- A plain starter tool, delivered with a robot's tool changer. The fitter holds it in one hand while the other works the changer's lever.
- It stands on a flat tool plate, 100 mm in diameter, with a single M8 thread in the centre, 12.5 mm deep.
- The fastener must go in from the free end and not stand out of it.
- Hands may be gloved and oily.
- Room: up to 60 mm in diameter and 60 mm long.
- Load: its own weight and a hand's pull.
- 2,000 a year.

This is a round thing to hold, so it is turned from 6061 bar and anodised against coolant. At 51 mm in diameter and 54 long it fills a hand.

Two round grooves, 3.5 mm deep and about 10.5 mm wide at the surface, give oily gloves something to pull on. They lie 30 and 44 mm from the plate, toward the free end, where the fingers close. Their 5 mm radius leaves no corner to trap dirt, and the outer edges at both ends are broken 1 mm. The grooves' own four edges and the mouth of the bore would be sharp just where a hand closes on them, so they are broken too, by 0.5 mm.

One M8 screw down the middle holds it. A 9 mm hole runs through the first 20 mm; from there a 15 mm bore goes to the free end, so a cap head of 13 mm sinks well inside. An M8 × 30 then reaches 10 mm into the plate. The walls of both bores stay as drilled, since nothing fits in them closely; the shoulder between them is cut flat, because the screw's head bears on it.

The part in build123d (millimetres):

```python
"""Tool piece."""

from dataclasses import dataclass
from build123d import *

STOCK, LEAD_IN, PLAY = 1.5, 0.5, 0.05      # on machined faces of castings; chamfer of seats and spigots; inside bought units
EDGE_BREAK = 0.5      # on the grooves' edges and the mouth of the bore, where a hand closes on them
GLANDS = {1.5: (2, 1.2), 1: (1.3, 0.8)}
CLEAR = {3: 3.4, 4: 4.5, 5: 5.5, 6: 6.6, 8: 9, 10: 12}
SINK = {3: 6.5, 4: 8, 5: 10, 6: 11, 8: 15}


def point(axis, level, u=0, v=0):
    return Vector({"X": (level, u, v), "Y": (u, level, v), "Z": (u, v, level)}[axis[-1]])


def sign(way):
    return -1 if way[0] == "-" else 1


@dataclass
class Flat:
    """A face milled down to `level` over a rectangle; `deep` is the most that stands above it. A pad lies between walls; a gap is milled for its two walls."""
    way: str
    level: float
    u: tuple
    v: tuple
    deep: float = 2 * STOCK
    kind: str = "face"


@dataclass
class Turned:
    """A turned piece from z = 0 up: steps of (diameter, to z) outside and inside, and coves of (z, radius, root diameter)."""
    outside: list
    inside: list = ()
    coves: list = ()
    edge: float = LEAD_IN
    drilled: bool = False      # its bore is left as drilled
    glands: list = ()      # O-rings' grooves: the middle, the diameter that is sealed, and the cord
    clip: float = 0      # where the groove of an E-clip begins

    @property
    def length(self):
        return self.outside[-1][1]

    def grooves(self):
        """(from z, to z, outside diameter, root diameter) of each."""
        found = [(z - GLANDS[cord][0] / 2, z + GLANDS[cord][0] / 2, d, d - 2 * GLANDS[cord][1]) for z, d, cord in self.glands]
        if self.clip:
            d = round(next(d for d, to in self.outside if to > self.clip))
            found.append((self.clip, self.clip + CLIPS[d][2] + PLAY, d, CLIPS[d][0]))
        return found

    def contour(self, inner=False):
        """(r, z) from end to end, with every standing edge chamfered, save those of a drilled bore."""
        steps, side, points, z0 = (self.inside or [(0, self.length)]) if inner else self.outside, -1 if inner else 1, [], 0
        for k, (d, z1) in enumerate(steps):
            broken = d and not (inner and self.drilled)
            first = broken and (k == 0 or side * (d - steps[k - 1][0]) > 2 * self.edge)
            last = broken and (k == len(steps) - 1 or side * (d - steps[k + 1][0]) > 2 * self.edge)
            points += [(d / 2 - side * self.edge, z0), (d / 2, z0 + self.edge)] if first else [(d / 2, z0)]
            points += [(d / 2, z1 - self.edge), (d / 2 - side * self.edge, z1)] if last else [(d / 2, z1)]
            z0 = z1
        return points


CLIPS = {8: (6, 12, 0.7), 12: (9, 18.5, 1.1)}      # DIN 6799, by shaft: groove, outside, thickness
TOOL_PIECE = Turned([(51, 54)], [(CLEAR[8], 20), (SINK[8], 54)], [(30, 5, 44), (44, 5, 44)], 1, drilled=True)


def outline_face(axis, level, outline, radius=0):
    face = Face(Wire.make_polygon([point(axis, level, *p) for p in outline]))
    return face.fillet_2d(radius, face.vertices()) if radius else face


def prism(axis, a, b, outline, radius=0):
    return Solid.extrude(outline_face(axis, a, outline, radius), point(axis, b - a))


def spun(section):
    """A body of revolution about Z from its section (r, z)."""
    return Solid.revolve(outline_face("Y", 0, section), 360, Axis.Z)


def take(*bodies):
    """Cuts bodies from the part that is being built."""
    add(list(bodies), mode=Mode.SUBTRACT)


def machine(cuts, frame=Location()):
    """Cuts a list of flats and holes from the part that is being built."""
    for cut in cuts:
        if isinstance(cut, Flat):
            (u0, u1), (v0, v1) = cut.u, cut.v
            take(prism(cut.way, cut.level, cut.level + sign(cut.way) * (cut.deep + 0.1), [(u0, v0), (u1, v0), (u1, v1), (u0, v1)]).moved(frame))
        else:
            cutter = spun(cut.section())
            take(*[cutter.moved(frame * place) for place in cut.places()])


def turned(shape, *cuts):
    with BuildPart() as part:
        with BuildSketch(Plane.XZ):
            Polygon(*shape.contour(), *reversed(shape.contour(inner=True)), align=None)
            for z, radius, root in shape.coves:
                with Locations((root / 2 + radius, z)):
                    Circle(radius, mode=Mode.SUBTRACT)
            for z0, z1, d, root in shape.grooves():
                with Locations((d / 2, (z0 + z1) / 2)):
                    Rectangle(d - root, z1 - z0, mode=Mode.SUBTRACT)
        revolve(axis=Axis.Z)
        machine(cuts)
    return part.part


with BuildPart() as part:
    add(turned(TOOL_PIECE))
    circles = part.edges().filter_by(GeomType.CIRCLE)
    grooves = circles.group_by(SortBy.RADIUS, tol_digits=3)[-1].sort_by(Axis.Z)[1:-1]      # the first and last belong to the chamfered ends
    mouth = circles.group_by(Axis.Z)[-1].sort_by(SortBy.RADIUS)[0]
    chamfer([*grooves, mouth], EDGE_BREAK)

result = part.part
```
